Close the left end of a bench syringe pump's case, where a folded cover of 2 mm aluminium 5052 ends; spills run off the deck over this end, and it is wiped with detergent and 70% ethanol. Taking the deck's rear edge and the floor's upper face as datum, the cover's outer line runs level at 68 mm for 82 mm, climbs to 71 mm at 88 mm, and falls from there at 27° to a nose of 12 mm radius above the floor, while a 5 mm thick rail stands behind the deck's edge. The steel floor reaches 1 mm beyond the cover's end, as does the gasket under a drive block on the deck, whose own outer face stands 3 mm beyond it; 1,000 are needed a year.

This plate has to continue the cover's surface and offer a narrow ledge to the floor and the gasket. It is 3 mm thick, which brings it flush with the drive block. All outer edges are rounded to 2 mm, so that a cloth and running liquid pass over them. The remaining 1 mm of flat edge carries the gasket above and stands on the floor below.

The rounding is why I rout the plate instead of laser cutting it: one clamping gives outline and radius. The alloy is 5052-H32, the same as the cover's, because the two are TIG welded and then powder coated together.

The outline follows the cover's outer face, including the 12 mm nose, so the seam can be dressed flush. At the rear it runs 5 mm past the deck's edge and so gives the rail's end a face to be welded to. The rear corners have radii of 3 mm above and 4 mm below.

CAD program (CadQuery, mm):

```python
"""Left side. The deck's rear edge lies at x = -41 and the floor's upper face at z = 6; the cover ends at y = 0, and the plate's outer face looks to -y."""

from math import radians, tan
import cadquery as cq

DECK_Z = 74
REAR_X = -46
FOOT_H = 5
SIDE_T = 3
BASE_T = 1
CASE_Z = FOOT_H + BASE_T
DAM_X, CREST_X, DAM_H, SLOPE = 41, 47, 3, 27
FOLD_R, NOSE_R, EDGE_R = 4, 12, 2
NOSE_X = CREST_X + (DECK_Z + DAM_H - CASE_Z) / tan(radians(SLOPE))  # where slope and underside would meet
CORNER_R = 3

SIDE_OUTLINE = [
    (REAR_X, CASE_Z, FOLD_R),
    (REAR_X, DECK_Z, CORNER_R),
    (DAM_X, DECK_Z, FOLD_R),
    (CREST_X, DECK_Z + DAM_H, FOLD_R),
    (NOSE_X, CASE_Z, NOSE_R),
]

plate = cq.Workplane("XZ").polyline([(x, z) for x, z, r in SIDE_OUTLINE]).close().extrude(SIDE_T)
for x, z, r in SIDE_OUTLINE:
    plate = plate.edges("|Y").edges(cq.selectors.NearestToPointSelector((x, -SIDE_T / 2, z))).fillet(r)

result = plate.faces("<Y").edges().fillet(EDGE_R)
```
